- Closes the top of an upright screw jack's column, and steadies the upper end of its lead screw.
- Column: 50 mm square tube with 3 mm walls, one of them slotted 27 mm wide right up to the top. Datum: its upper end.
- The screw ends in a 15 mm journal that starts at the thread's end, 22.5 mm below the datum, and stops 2 mm below it.
- A stop collar on the screw reaches up to 29 mm below the datum.
- Two M4 x 12 screws enter through opposite walls, 11 mm below the datum.
- The screw turns at 250 rpm for seconds at a time. Its thrust is taken at the foot; only small side loads arrive here.
- Outdoors, in rain, with no regular greasing at this end.
- 30 a year.

With little load and a rubbing speed of only 0.2 m/s, the cap can be its own bearing. Acetal runs dry on steel and doesn't rust, so one milled piece replaces a steel lid and a bush; at 30 a year a mould wouldn't pay.

The 8 mm head covers the column's full 50 mm square, with its corners rounded to match. Below it a plug fits the column's measured bore with 0.1 mm a side, so it is 43.8 mm wide for a true 44 mm, and reaches 22 mm down, half a millimetre short of the thread's end. The 15.1 mm bore takes the journal over 20 mm and is blind, so rain can't follow the screw.

Each plug is milled to its own column, because one of fixed size would suit only a true 44 mm bore. Welded structural tube may be 0.5 mm small outside and 0.3 mm thick in each wall, which leaves 42.9 mm, and seam and paint take more; then a 43.8 mm plug doesn't go in. The column's maker is asked to dress any seam in its top 22 mm before painting. The painted bore is then measured both ways and entered in the program as `COLUMN_BORE`, which makes the plug 0.2 mm smaller each way. Cap and column are marked with the same number, so that they stay together.

Two M4 threads, 10 mm deep, hold the cap from the sides. Their drilled cores stop about 1.3 mm short of the bearing bore in a 43.8 mm plug, and about 0.7 mm short in a 42.7 mm plug, milled for a 42.9 mm column bore.

The model, in build123d:

```python
"""Jack cap."""

from math import radians, tan
from build123d import *

SIDES = (-1, 1)  # toward -y and +y, where the screws enter
Y = Vector(0, 1, 0)
Z = Vector(0, 0, 1)
PITCH = {3: 0.5, 4: 0.7, 5: 0.8, 6: 1, 8: 1.25, 10: 1.5, 12: 1.75}
DRILL_POINT = tan(radians(31))  # depth over radius, at 118 degrees
COLUMN = (50, 50, 3)
COLUMN_BORE = (44, 44)  # along x, toward the slot, and y; enter each painted column's own before its cap is milled
JOURNAL_D = 15
JACK_CAP_T, JACK_CAP_IN = 8, 22


def hole(at, along, d, depth):
    with Locations(Plane(at, z_dir=along)):
        Cylinder(d / 2, depth, align=(Align.CENTER, Align.CENTER, Align.MIN), mode=Mode.SUBTRACT)


def core_depth(size, depth):
    return depth + 3 * PITCH[size]


def blind_hole(at, along, d, depth):
    """It ends in the drill's point."""
    hole(at, along, d, depth)
    with Locations(Plane(Vector(at) + Vector(along) * depth, z_dir=along)):
        Cone(d / 2, 0, d / 2 * DRILL_POINT, align=(Align.CENTER, Align.CENTER, Align.MIN), mode=Mode.SUBTRACT)


def blind_thread(at, along, size, depth):
    """A tapped hole, its core drilled three pitches deeper."""
    hole(at, along, size, depth)
    blind_hole(at, along, round(size - PITCH[size], 1), core_depth(size, depth))


def outline(points, radius=0):
    with BuildSketch() as shape:
        with BuildLine():
            Polyline(*points, close=True)
        make_face()
        if radius:
            fillet(shape.vertices(), radius)
    return shape.sketch


def block(size, at=(0, 0, 0), radius=0, mode=Mode.ADD):
    """A block that stands on the given point, its upright edges rounded."""
    w, h, height = size
    extrude(Pos(*at) * outline([(-w / 2, -h / 2), (w / 2, -h / 2), (w / 2, h / 2), (-w / 2, h / 2)], radius), amount=height, dir=Z, mode=mode)


JACK_CAP_PLUG = [bore - 0.2 for bore in COLUMN_BORE]
JACK_CAP_TAP = (4, 10)

with BuildPart() as cap:
    block((COLUMN[0], COLUMN[1], JACK_CAP_T), radius=2 * COLUMN[2])
    block((*JACK_CAP_PLUG, JACK_CAP_IN), (0, 0, -JACK_CAP_IN), COLUMN[2] + 1)
    hole((0, 0, -JACK_CAP_IN), Z, JOURNAL_D + 0.1, JACK_CAP_IN)
    for s in SIDES:
        blind_thread((0, s * JACK_CAP_PLUG[1] / 2, -JACK_CAP_IN / 2), Y * -s, *JACK_CAP_TAP)

result = cap.part
```
